Two greased nylon gears of a small servo spin on this fixed axle, one above the other, at up to 3,300 rpm. From its lower end as zero, it is pressed into a blind plastic seat from 0 to 1.7 mm and steadied by a second plastic seat that starts at 10.7 mm and closes at 12.65 mm; in between, at stall, the gears push it the same way with 18 N at 5.35 mm and 47 N at 8.55 mm. The smaller gear's teeth have a root circle of only 2.28 mm, which must still leave a mouldable wall round the axle, and 200,000 axles a year go into cars stored in damp sheds.

The axle's diameter is caught between bending and the wall of the small gear. Between the seats, the two loads bend it with about 93 N mm. At 1.5 mm that gives 93 / 0.33 = 280 MPa, which is easy for hardened bearing steel. With 0.05 mm of running play, the small gear keeps a wall of 0.37 mm under its teeth.

The pin is hardened and then ground, since the nylon runs on it at 3,300 rpm and the press fit depends on its size. It is a plain cylinder without a shoulder, because the floor of the lower seat sets its height. At 12.5 mm long it ends 0.15 mm short of the upper seat's roof, so it can't hold the housing open. A 0.1 mm chamfer at both ends lets it enter either way up. The grease also guards the steel against damp.

The model, in build123d:

```python
"""Middle pin."""

from build123d import *

MIDDLE_PIN_D = 1.5
MIDDLE_PIN_L = 12.5
PIN_CHAMFER = 0.1
UP = (Align.CENTER, Align.CENTER, Align.MIN)
d = MIDDLE_PIN_D
length = MIDDLE_PIN_L

with BuildPart() as pin:
    Cylinder(d / 2, length, align=UP)
    chamfer(pin.edges().filter_by(GeomType.CIRCLE), PIN_CHAMFER)

result = pin.part
```
